The tilt axis of a camera head needs a fixed end stop inside its drive.

- It stands on the reducer's flange, 84 mm in diameter, around a raised body of 64 mm diameter.
- Twelve M3 screws hold that flange on a 74 mm circle, 30° apart. The stop may use two of them.
- A lug 54° wide turns with the output, between 66 and 84 mm diameter. Its lower face runs 3.5 mm above the flange. The output's flat face turns 10 mm above the flange.
- The lug must have 251° of free travel between contacts.
- Contacts are cushioned by bought pads, 8 x 5 x 3 mm, which take up 5° each.
- The surrounding bore is 86.6 mm in diameter.
- Load: 34 N m against either end.
- Rain can get in; 30 a year.

The angles settle the length: 360 − 54 − 251 leaves 55°, and two pads take 10, so the block spans 45°. I mill it from 6061-T6 as a ring segment between 64.4 and 84 mm diameter, which follows the reducer's body and stays inside the bore.

Its height of 7.5 mm overlaps the lug by 4 mm and still leaves 2.5 mm under the turning face. The radial end faces are 9.8 mm wide and take the 8 mm pads.

Two of the reducer's own screw places, 15° to each side of the middle, hold it, so the flange needs no new holes. The screws clamp 4.5 mm of block, and their heads lie in 6.2 mm counterbores, 3 mm deep, flush with the top. The lug pushes with 34/0.0375 = 907 N. That is 454 N a screw, but the push passes 4.48 mm outside the middle between them, and they stand 19.15 mm apart: the turning adds 907 x 4.48/19.15 = 212 N to each, along the radius through the block's middle. Even with no friction, the two add up to 570 N on the screw nearer the lug, or 114 MPa over the 5 mm² of an M3 thread.

The part in FreeCAD (millimetres):

```python
"""Small stop block."""

import math
import FreeCAD as App
import Part
from FreeCAD import Vector

CLEAR = {2.5: 2.9, 3: 3.4, 4: 4.5, 5: 5.5, 6: 6.6}
SINK = {3: 6.2, 4: 8, 5: 9.5, 6: 11}
SMALL = dict(od=84, pcd=74, body=64)  # hollow strain wave unit 17
REDUCER_SCREWS = 12
STOP_HALF = 22.5
STOP_H = 7.5
STOP_GRIP = 4.5


def polar(r, angle, z=0):
    return Vector(r * math.cos(math.radians(angle)), r * math.sin(math.radians(angle)), z)


def drill(shape, places, d, depth):
    return shape.cut([Part.makeCylinder(d / 2, depth, p - Vector(0, 0, depth)) for p in places])


def counterbore(shape, seats, m, grip, above):
    """Room for socket screws whose heads bear at the seats."""
    shape = drill(shape, seats, CLEAR[m], grip)
    return drill(shape, [p + Vector(0, 0, above) for p in seats], SINK[m], above)


def sector(inner, outer, start, end):
    """A face between two diameters and two angles."""
    middle = (start + end) / 2
    a, b, c = [polar(outer / 2, angle) for angle in (start, middle, end)]
    d, e, f = [polar(inner / 2, angle) for angle in (end, middle, start)]
    edges = [
        Part.Arc(a, b, c).toShape(),
        Part.LineSegment(c, d).toShape(),
        Part.Arc(d, e, f).toShape(),
        Part.LineSegment(f, a).toShape(),
    ]
    return Part.Face(Part.Wire(edges))


def stop_screws(unit):
    return [polar(unit["pcd"] / 2, way * 180 / REDUCER_SCREWS, STOP_GRIP) for way in (-1, 1)]


unit = SMALL

block = sector(unit["body"] + 0.4, unit["od"], -STOP_HALF, STOP_HALF).extrude(Vector(0, 0, STOP_H))
block = counterbore(block, stop_screws(unit), 3, STOP_GRIP, STOP_H - STOP_GRIP)

result = block
Part.show(result)
```
